A shackle of 6 mm wire, 24 mm wide outside, hangs from an eye bolt on a plastic float and leads over the deck's edge into a well. Waves keep it moving. Design what keeps it from sawing into the plastic.

Datum: the eye bolt's axis and the deck's top. The deck's edge is the rim of a round well of 350 mm. It lies 35 mm from the axis at its nearest and is 6 mm thick, with a weld beneath it. The M10 eye bolt has a 25 mm collar. Under it, a 16 mm steel post ends 3.2 mm above the deck, surrounded by a rubber gasket of 30 mm that has to be held down to that height. The chain pulls with about 160 N when the unit hangs out of the water, and more in jerks. 120 a year, outdoors and wet.

The eye bolt already clamps something onto the post, so one plate does two jobs: it presses the gasket down like a washer and carries the shackle over the edge.

It is cut by laser from 3 mm stainless 304 and bent once, which suits a flat part with one turned-down nose. Tumbling takes off the burrs.

The plate reaches 40 mm toward the well. The inner face of its nose therefore hangs 2 mm clear of the deck's edge in the middle and, as the edge is round and the nose flat, 1.1 mm clear at its sides. It runs down to 16 mm below the deck's top, past the weld. The bend has an 8 mm outer radius, so the shackle rolls on a round steel nose. At 36 mm wide it leaves 6 mm on each side of the shackle.

Behind the bolt it extends 18 mm, enough to cover the 30 mm gasket. The 11 mm hole clears the M10 thread, and the free corners are rounded to 5 mm.

The part in build123d (millimetres):

```python
"""Wear plate. It stands in for the eye's washer, and its nose turns down into the well.

The origin lies on the eye bolt's axis at the plate's underside, 3.2 mm above the deck's top; the well is toward -X.
"""

from build123d import *

THREAD = {4: (0.7, 3.3, 4.5), 5: (0.8, 4.2, 5.5), 6: (1, 5, 6.6), 8: (1.25, 6.8, 9), 10: (1.5, 8.5, 11), 12: (1.75, 10.2, 13.5)}
EYE = EYE_M, EYE_D, EYE_BORE, EYE_COLLAR, EYE_SHANK = 10, 45, 25, 25, 17
WEAR_T, WEAR_W, WEAR_BACK, WEAR_REACH, WEAR_DROP, WEAR_BEND, WEAR_CORNER = 3, 36, 18, 40, 22, 5, 5  # a wear plate under each eye keeps the shackle off the deck's edge
NOSE_R = WEAR_BEND + WEAR_T

low = WEAR_T - WEAR_DROP
with BuildPart() as plate:
    with BuildSketch(Plane.XZ) as side:
        Polygon((WEAR_BACK, 0), (WEAR_BACK, WEAR_T), (-WEAR_REACH, WEAR_T), (-WEAR_REACH, low), (WEAR_T - WEAR_REACH, low), (WEAR_T - WEAR_REACH, 0), align=None)
        fillet(side.vertices().sort_by_distance((-WEAR_REACH, WEAR_T, 0))[0], NOSE_R)
        fillet(side.vertices().sort_by_distance((WEAR_T - WEAR_REACH, 0, 0))[0], WEAR_BEND)
    extrude(amount=WEAR_W / 2, both=True)
    fillet(plate.edges().filter_by(Axis.X).group_by(Axis.Z)[0] + plate.edges().filter_by(Axis.Z).group_by(Axis.X)[-1], WEAR_CORNER)
    Hole(THREAD[EYE_M][2] / 2)

result = plate.part
```
